In the latch of a quadcopter's folding arm, two flat links pull on an adjusting screw through a small swivelling nut. Design that nut.

1. Each link is 2 mm thick and turns on the nut by a 4.04 mm hole.
2. The links' inner faces are 8.4 mm apart, evenly about the screw's axis.
3. The screw is M4. It crosses the links' turning axis at a right angle and is locked with adhesive once set.
4. The pull is 1,100 N, shared by the links, and stays on for as long as the arm is locked.
5. Along the screw, a fixed lug stands 5.8 mm from the turning axis, with a soft washer in between.
6. It works outdoors, in rain. 600 are needed each year.

Each link's 550 N acts 5.2 mm from the middle, where the thread leaves a section modulus of 14.7 mm³. That is 195 MPa; the 4 mm journals see 105. Stainless 303 carries that, turns freely and needs no more than passivating against rain.

The body between the journals is 8 mm in diameter and 8 mm long. The M4 thread runs right across it and has 2 mm of metal on either side along the axis. This leaves 1.8 mm to the lug for the soft washer. The shoulders stand 0.2 mm clear of each link, and the journals end flush with the links' outer faces.

All the round faces are turned from bar in one go, and the piece is parted off. A jig then holds it for drilling and tapping across, which keeps the thread square to the journals.

CAD program (CadQuery, mm):

```python
"""Latch trunnion."""

import cadquery as cq

LATCH_W = 8
LINK_T = 2
LINK_PLAY = 0.2
TRUNNION_D = 8
JOURNAL_D = 4
JOURNAL_END = LATCH_W / 2 + LINK_PLAY + LINK_T

journals = (
    cq.Workplane("XY")
    .circle(JOURNAL_D / 2)
    .extrude(JOURNAL_END, both=True)
    .faces("<Z or >Z")
    .edges()
    .chamfer(0.3)
)

trunnion = (
    cq.Workplane("XY")
    .circle(TRUNNION_D / 2)
    .extrude(LATCH_W / 2, both=True)
    .union(journals)
    .cut(cq.Workplane("YZ").circle(2).extrude(TRUNNION_D, both=True))  # M4
)

result = trunnion
```
